When a circuit breaker closes, a cam pushes a roller on a lever, and the lever pulls the bars that close all three poles. Two of these parts, side by side, form that lever.

From the lever's pivot:

- Pivot: a bronze hub with a Ø18 spigot at each end. Its Ø22 middle keeps the two parts 25 mm apart.
- Drive bars: on a Ø10 pin, 100 mm away. Their inner faces are 36 mm apart, and the lever moves between them.
- Cam roller: Ø30, on a Ø10 pin 55 mm away. Its arm stands 37.5° from the arm to the bars, toward the cam.
- Swing: 23°, 10,000 times.
- Load as the contacts close: 3 × 2,000 × 40 / 100 = 2,400 N from the poles and 630 N from the opening spring, both at the bars' pin.
- Dry, heated box. 1,200 parts a year.

Three bores at fixed places are the whole task, and a flat plate holds them. With a plate on each side, roller and bars pull on their pins evenly and nothing twists the lever.

The cam has to push with about 3,030 × 98 / 55 = 5,400 N. Shared by two plates 5 mm thick, that presses the Ø10 bores with 5,400 / (2 × 10 × 5) = 54 MPa, which S355 takes easily. At 5 mm the pair measures 35 mm over its outer faces, so it runs between the drive bars with 0.5 mm on each side.

The outline is drawn tight round three bosses, 16 mm in radius at the hub and 11 mm at the pins. The metal between the two arms stays in, so the load passes straight from roller to bars.

The plates are laser-cut, then reamed in a jig so that the bores of a pair line up, and zinc plated. The hub is pressed into both.

The model, in CadQuery:

```python
"""Output lever."""

from math import acos, atan2, cos, degrees, dist, radians, sin
import cadquery as cq


def polar(radius, angle, centre=(0, 0)):
    return (centre[0] + radius * cos(radians(angle)), centre[1] + radius * sin(radians(angle)))


def heading(start, end):
    return degrees(atan2(end[1] - start[1], end[0] - start[0]))


LEVER_ARM = 100
LINK_PIN_D = 10
LEVER_PLATE_T = 5
HUB_SPIGOT_D = 18
ROLLER_ARM = 55
ROLLER_LEAD = 37.5


def lobes(circles, plane="XY"):
    """The outline of a lever: tangents round circles (x, y, radius), listed anticlockwise."""
    pairs = list(zip(circles, circles[1:] + circles[:1]))
    normals = [heading(a, b) - degrees(acos((a[2] - b[2]) / dist(a[:2], b[:2]))) for a, b in pairs]
    first = circles[0]
    outline = cq.Workplane(plane).moveTo(*polar(first[2], normals[-1], first))
    for k, (a, b) in enumerate(pairs):
        sweep_angle = (normals[k] - normals[k - 1]) % 360
        middle, end = [polar(a[2], normals[k - 1] + share * sweep_angle, a) for share in (0.5, 1)]
        outline = outline.threePointArc(middle, end).lineTo(*polar(b[2], normals[k], b))
    return outline.close()


roller = polar(ROLLER_ARM, ROLLER_LEAD - 90)
result = (
    lobes([(0, 0, 16), (0, -LEVER_ARM, 11), (*roller, 11)])
    .extrude(LEVER_PLATE_T)
    .faces(">Z")
    .workplane(origin=(0, 0, 0))
    .hole(HUB_SPIGOT_D)
    .pushPoints([roller, (0, -LEVER_ARM)])
    .hole(LINK_PIN_D)
)
```
